Across each end of a guided vehicle's welded frame, a closure must join two side plates, with inner faces 910 mm apart, to the deck's underside 305 mm above the floor, and stay 35 mm off the floor. Measured as (sideways from the centreline, height above the floor), it holds M5 screws for a groove lining at (0, 262) and (±380, 262), a leaning scanner's bracket at (376, 118.5) and (421, 114), a photocell at (-205, 288) and (-185, 288), a low scanner at (±40, 123), and floor sensors at (±30, 95), (130, 95) and (190, 95), the last two used at one end only. Sensor cables of 4 to 6 mm pass at (400, 181), (115, 288), (92, 288), (50, 288), (5, 288), (-150, 288), (58, 189), (218, 189) and (-90, 156); 80 are needed a year.

Everything here lies in one plane, so a flat plate does the job: 910 x 265 mm, from 40 to 305 mm above the floor, laser-cut from 5 mm S235 that welds readily to its neighbours.

The thickness comes from the screws. An M5 thread has a pitch of 0.8 mm, so 5 mm gives six full turns, enough for light sensor brackets without nuts behind the plate. All 13 threads are tapped straight through.

The nine cable passages are 12 mm holes. That leaves room for a rubber grommet round a 6 mm cable, so no lead rubs on a cut edge.

The scanner's two holes follow its bracket's lean, which is why they sit at different heights. Both ends get the same plate. Two threads stay empty at one end, which costs less than keeping a second part.

CAD program (build123d, mm):

```python
"""End plate."""

from build123d import *

WEB = 5
PLATE = 15
Y_SIDE = 560
CORNER_R = 60
FRAME_Y = 460
FRAME_LOW = 40
DECK_TOP = 320
DECK_LOW = DECK_TOP - PLATE
LINER_SCREWS = (-380, 0, 380)
LINER_SCREW_Z = 262
STOP_Y = 115
SCANNER_Y = Y_SIDE - CORNER_R
SCANNER_LOW = 141
SCANNER_BODY, SCANNER_PLUG = 54, (-14, -52, 30)
SCANNER_CABLE_Y, SCANNER_CABLE_Z, FLOOR_CABLE_Z, UNDER_DECK = 400, 181, 189, 288
SCANNER_BRACKET_Y, SCANNER_BRACKET_Z = (385, 430), 106
SCANNER_LEAN, SCANNER_WAIST = 6, Pos(0, SCANNER_Y, SCANNER_LOW + SCANNER_BODY)
LEAN = SCANNER_WAIST * Rot(X=-SCANNER_LEAN) * SCANNER_WAIST.inverse()
END_SCANNER_TOP = 186
END_BRACKET_Y = 40
END_BRACKET_Z = 123
END_SCANNER_CABLE_Y = -90
FLOOR_BRACKET_Z = 95
FLOOR_SCREWS = 30
READER_Y = 160
FLOOR_PLUG = (0, FLOOR_SCREWS + 28, 10)
LINK_Y = 50
CELL_BRACKET_Y = (-205, -185)
GROMMET_HOLE = 12
LOWERED_CABLE_Y = 92
ARRIVAL_CABLE_Y = 5
GAP_CABLE_Y = -150
GROMMETS = [(SCANNER_CABLE_Y, SCANNER_CABLE_Z), *[(y, UNDER_DECK) for y in (STOP_Y, LOWERED_CABLE_Y, LINK_Y, ARRIVAL_CABLE_Y, GAP_CABLE_Y)],
            *[(y + FLOOR_PLUG[1], FLOOR_CABLE_Z) for y in (0, READER_Y)], (END_SCANNER_CABLE_Y, END_SCANNER_TOP - SCANNER_PLUG[2])]
FRONT = Vector(1, 0, 0)
HANGING = (Align.CENTER, Align.CENTER, Align.MAX)


def on(face, *points):
    """Places at these points, on a face that looks the given way."""
    return [Location(Plane(p, z_dir=face)) for p in points]


def holes(places, d, depth):
    with Locations(*places):
        Cylinder(d / 2, depth, align=HANGING, mode=Mode.SUBTRACT)


with BuildPart() as p:
    with BuildSketch(Plane.YZ):
        with Locations((0, (FRAME_LOW + DECK_LOW) / 2)):
            Rectangle(2 * (FRAME_Y - WEB), DECK_LOW - FRAME_LOW)
        with Locations(*GROMMETS):
            Circle(GROMMET_HOLE / 2, mode=Mode.SUBTRACT)
    extrude(amount=-WEB)
    holes(on(FRONT, *[(0, y, LINER_SCREW_Z) for y in LINER_SCREWS]), 5, WEB)
    holes([LEAN * place for place in on(FRONT, *[(0, y, SCANNER_BRACKET_Z) for y in SCANNER_BRACKET_Y])], 5, WEB)
    holes(on(FRONT, *[(0, y, UNDER_DECK) for y in CELL_BRACKET_Y]), 5, WEB)
    holes(on(FRONT, *[(0, s * END_BRACKET_Y, END_BRACKET_Z) for s in (-1, 1)]), 5, WEB)
    holes(on(FRONT, *[(0, y + s * FLOOR_SCREWS, FLOOR_BRACKET_Z) for y in (0, READER_Y) for s in (-1, 1)]), 5, WEB)

result = p.part
```
